Design the front of a docking grapple: it meets the port and carries the latch.

z = 0 is the mating plane, positive into the grapple.

- Port: a flat rim, 182 to 200 across.
- Latch collar: 86 mm steel foot at z = 10, four M5 screws on radius 37 at 45°. A 28 mm bush, 10 long, guides the latch on the axis. The collar presses forward with 14.8 kN.
- Two guide pins at y = ±75, with 13.96 mm shanks, 9.8 long. They carry 790 N m of twist.
- Contact block: 28 mm, at x = -75, flange at z = 10, M4 screws 20 above and 23 below its centre.
- Circuit board: radius 94, on three M3 screws at (50, ±64) and (88, -14).
- Drum behind: 225 outside, 219 bore, ending at z = 55; eight M5 radial screws at z = 63, the first at 22.5°.

Eight a year, for use in sand.

Everything here is round about one axis, so I turn a cup from 6061-T6 billet and drill the rest.

The floor is 10 mm, as bush, pins and contact block ask. It also has to bring 14.8 kN from the collar out to the rim. As a plate held at radius 93 and loaded at 40, it bends with about 1,630 N mm per mm of width: 6 × 1,630 / 10² = 98 MPa, perhaps twice that at the edge of the centre hole. The alloy yields at about 275, and the bolted steel foot helps.

Outside, the nose is 200 like the port's rim, with a 3 mm chamfer. The bore is 194, which clears the board. Behind, a 3 mm flange meets the drum's end at 225, and a 218.9 spigot enters it. There the wall is 12.4 thick, enough for the M5 threads.

The twist puts 790 / 0.15 = 5.3 kN on each pin, about 40 MPa on its seat. These 14 mm seats are reamed, since they also set the alignment.

The part in build123d (millimetres):

```python
"""Grapple nose. Here the mating plane lies at z = -205, and z rises into the grapple."""

from build123d import *

DRUM_D = 225
DRUM_BORE = 219
DRUM_END = -150
DRUM_SCREW_Z = -142
NOSE_D = 200
NOSE_FLOOR = -195
PORT_FACE = -205
GUIDE_R = 75
CONTACT_D = 28
LATCH_SCREW_R = 37
LATCH_BUSH_D = 28
GUIDE_SEAT = 14
GRAPPLE_BOARD_HOLES = [(50, 64), (50, -64), (88, -14)]
CONTACT_SCREWS = [(0, 20), (0, -23)]
DOWN = (Align.CENTER, Align.CENTER, Align.MAX)


def ring(radius, z, count, start=0, down=False):
    """Places on a bolt circle, looking up or down."""
    return [Rot(0, 0, start + 360 * k / count) * Pos(radius, 0, z) * Rot(180 * down, 0, 0) for k in range(count)]


def radial(radius, z, count, start=0):
    """Places round a barrel, looking outward."""
    return [Rot(0, 0, start + 360 * k / count) * Pos(radius, 0, z) * Rot(0, 90, 0) for k in range(count)]


def spots(points, z, down=False):
    return [Pos(x, y, z) * Rot(180 * down, 0, 0) for x, y in points]


def outline(*corners, plane=Plane.XY):
    """A face through corners (x, y), or (x, y, radius) where they are rounded."""
    area = sum(a[0] * b[1] - a[1] * b[0] for a, b in zip(corners, corners[1:] + corners[:1]))
    with BuildSketch(plane) as sketch:
        Polygon(*[corner[:2] for corner in corners][::1 if area > 0 else -1], align=None)
        for x, y, radius in (corner for corner in corners if len(corner) == 3):
            fillet(sketch.vertices().sort_by_distance((x, y, 0))[0], radius)
    return sketch.sketch


def turned(*corners):
    """Half the section of a round piece, through (diameter, z), or (diameter, z, chamfer)."""
    flat, points = [Vector(corner[0] / 2, corner[1]) for corner in corners], []
    for k, corner in enumerate(corners):
        sides = (flat[k - 1], flat[(k + 1) % len(flat)])
        points += [flat[k] + (side - flat[k]).normalized() * corner[2] for side in sides] if len(corner) == 3 else [flat[k]]
    return outline(*[(point.X, point.Y) for point in points], plane=Plane.XZ)


def drill(places, diameter, depth):
    with Locations(*places):
        Cylinder(diameter / 2, depth, align=DOWN, mode=Mode.SUBTRACT)


GUIDES = [(0, GUIDE_R), (0, -GUIDE_R)]
CONTACT = Pos(-GUIDE_R, 0, PORT_FACE)


def latch_foot_screws(z):
    return ring(LATCH_SCREW_R, z, 4, 45)


top, bore = DRUM_END + 16, NOSE_D - 6
with BuildPart() as part:
    revolve(turned((LATCH_BUSH_D, PORT_FACE), (NOSE_D, PORT_FACE, 3), (NOSE_D, DRUM_END - 3), (DRUM_D, DRUM_END - 3, 1), (DRUM_D, DRUM_END), (DRUM_BORE - 0.1, DRUM_END),
                   (DRUM_BORE - 0.1, top, 1), (bore, top, 1), (bore, NOSE_FLOOR), (LATCH_BUSH_D, NOSE_FLOOR, 0.5)), Axis.Z)
    drill(radial(DRUM_BORE / 2, DRUM_SCREW_Z, 8, 22.5), 5, 14)
    drill(spots(GUIDES, NOSE_FLOOR), GUIDE_SEAT, 10)
    drill(spots([(-GUIDE_R, 0)], NOSE_FLOOR), CONTACT_D, 10)
    drill([CONTACT * place for place in spots(CONTACT_SCREWS, 0, down=True)], 4, 10)
    drill(latch_foot_screws(NOSE_FLOOR), 5, 10)
    drill(spots(GRAPPLE_BOARD_HOLES, NOSE_FLOOR), 3, 10)

result = part.part
```
